- Staff push a robot by a bar on its cabinet. This part keeps the cabinet's thin floor from bending at its screws.
- Datum: the outer face of the cabinet's side wall, and its front.
- The floor flange is 1.5 mm steel and runs 45 mm inward from that face. The cabinet is 280 mm deep.
- Two M8 screws pass the flange 30 mm inward, at 40 and 240 mm from the front.
- Other flanges lie on the floor from 46 mm inward, and within 22 mm of front and rear.
- Pull at each screw: 400 N.
- The cabinet is welded steel and is painted afterwards.
- One for each side of the cabinet: 100 a year.

Without help, 400 N at a screw bends the flange over 28.5 mm. Taking a 40 mm strip of 1.5 mm sheet, that is 11,400 / 15 = 760 MPa, so the floor would fold. The same strip in 8 mm plate sees 27 MPa.

The plate is 40 mm wide. It starts 4 mm from the wall's outer face, close to the bend, so almost no thin sheet is left to flex between wall and plate. Its inner edge stays clear of the other flanges.

One plate of 224 mm spans both screws. It is easier to place for welding than two pads, and it shares the pull along the flange. It ends 28 mm from front and rear.

Two 9 mm holes pass the M8 screws, 200 mm apart and 6 mm off the plate's middle.

S235 welds to the cabinet and is painted with it. A flat plate with two holes needs only laser cutting.

The part in build123d (millimetres):

```python
"""Foot doubler, about the middle of its underside; x points to the cabinet's side wall, y runs along it.
LONG_X and DOUBLER_X are the distances of screws and plate from the cabinet's middle, 220 inward of the wall's outer face."""

from functools import cache
from build123d import *

PLATE = 8
CLEAR = {3: 3.4, 4: 4.5, 5: 5.5, 6: 6.6, 8: 9, 10: 11}  # clearance holes
LONG_X = 190
CAB_D = 280
CAB_BOLT_YS = (40, 240)
DOUBLER_W, DOUBLER_L, DOUBLER_X = 40, 224, 196  # welded on the cabinet's floor flanges
HIGH = (Align.CENTER, Align.CENTER, Align.MAX)
UP = Rot(0, 0, 0)


def holes(d, points, on=UP, depth=None):
    """Holes square to the plane 'on': blind from it, or through a wall that lies at it."""
    with Locations(*[on * Pos(*p) for p in points]):
        Cylinder(d / 2, depth or 40, align=HIGH if depth else Align.CENTER, mode=Mode.SUBTRACT)


def rounded(w, h, r):
    with BuildSketch() as shape:
        RectangleRounded(w, h, r)
    return shape.sketch


@cache
def make_foot_doubler():
    with BuildPart() as doubler:
        extrude(rounded(DOUBLER_W, DOUBLER_L, 4), amount=PLATE)
        holes(CLEAR[8], [(LONG_X - DOUBLER_X, y - CAB_D / 2) for y in CAB_BOLT_YS])
    return doubler.part


result = make_foot_doubler()
```
